The servo's name goes on a small label on top of its black ABS case. It sits in a flat recess 10.4 mm long, 16.9 mm wide and 0.35 mm deep, with 0.3 mm corner radii, and should stay below the rim so that fingers and tray edges don't lift it. People place it by hand, without a jig, as the last step on the case. Inside a fuselage it sees vibration and the odd oily thumb, but no load. 50,000 a year; the artwork comes separately.

Self-adhesive PET film stands up to oil and handling, and comes on a roll from which the labels are kiss-cut with a steel-rule die. The film is 0.15 mm thick, so its face lies 0.2 mm below the rim.

The outline is 6 x 10.3 mm. In the recess that leaves about 2.2 mm at each end and 3.3 mm at each side, so a label placed slightly off by hand still lies flat. The corners have a 0.5 mm radius, because a sharp corner is where a label starts to peel.

The part in FreeCAD (millimetres):

```python
"""Label."""

import FreeCAD as App
import Part
from FreeCAD import Vector

LABEL_L = 6.0
LABEL_W = 10.3
LABEL_R = 0.5
LABEL_T = 0.15

label = Part.makeBox(LABEL_L, LABEL_W, LABEL_T, Vector(-LABEL_L / 2, -LABEL_W / 2, 0))
corners = [e for e in label.Edges if e.BoundBox.ZLength > LABEL_T / 2]
label = label.makeFillet(LABEL_R, corners)

result = label
Part.show(result)
```
